A whip aerial that also flies a flag stands on the flat hatch of a rescue boat, leaning 10° aft. The foot to be designed holds its connector jack: a body 9.8 mm in diameter and 20 mm long under a collar of 16 mm, which must sit 36 mm from the hatch along the leaning axis, with its lead running down through a 10 mm hole in the hatch. Two 4.5 mm holes in the 4 mm hatch, 17 mm to either side of that one, take M4 x 10 screws from below. If a landing jerks the 30 g aerial sideways at 55 g, its 16 N act about 250 mm up, which makes 4 N m at the hatch. Salt water reaches all of it. Build rate: 200 a year.

A leaning tube on a flat foot would need an angled set-up to machine. Printed in PA12 powder it needs none, and nylon also stays out of the aerial's way electrically.

The foot is a rounded plate, 48 x 24 mm and 9 mm thick, long across the boat to take both screws. Two blind holes, 5 mm wide and 7.5 mm deep, take M4 inserts. They stop 1.5 mm below the top, so no water reaches the screws from above. It would still creep in under a dry foot, to the screws and the lead's hole, so the foot is also glued to the hatch, with an unbroken bead round all three holes.

The tube is 18 mm in diameter, wider than the jack's 16 mm collar, and ends 36 mm up its axis. Its 10 mm bore runs right through for jack and lead. The jack's body has 0.1 mm of play all round, so it is potted in the bore, which holds it and keeps water from running down into the hull. With 4 mm of wall, 4 N m bends it with 4,000 / 518 = 8 MPa, a modest stress for PA12.

CAD program (build123d, mm):

```python
"""Mast socket."""

from build123d import *

MAST_LEAN = 10
SOCKET_H, SOCKET_SCREWS, SOCKET_BORE = 36, (-17, 17), 10
CUT = Mode.SUBTRACT
Z = Vector(0, 0, 1)


def peg(d, start, way, length, mode=Mode.ADD):
    """A round boss, or with CUT a hole."""
    add(Solid.make_cylinder(d / 2, length, Plane(start, z_dir=way)), mode=mode)


lean = Plane(Rot(0, MAST_LEAN, 0))
with BuildPart() as part:
    with BuildSketch():
        SlotOverall(48, 24, rotation=90)
    extrude(amount=9)
    peg(18, lean.z_dir * 4, lean.z_dir, SOCKET_H - 4)
    peg(SOCKET_BORE, lean.z_dir * -2, lean.z_dir, SOCKET_H + 2, CUT)
    for y in SOCKET_SCREWS:
        peg(5, (0, y, 0), Z, 7.5, CUT)

result = part.part
```
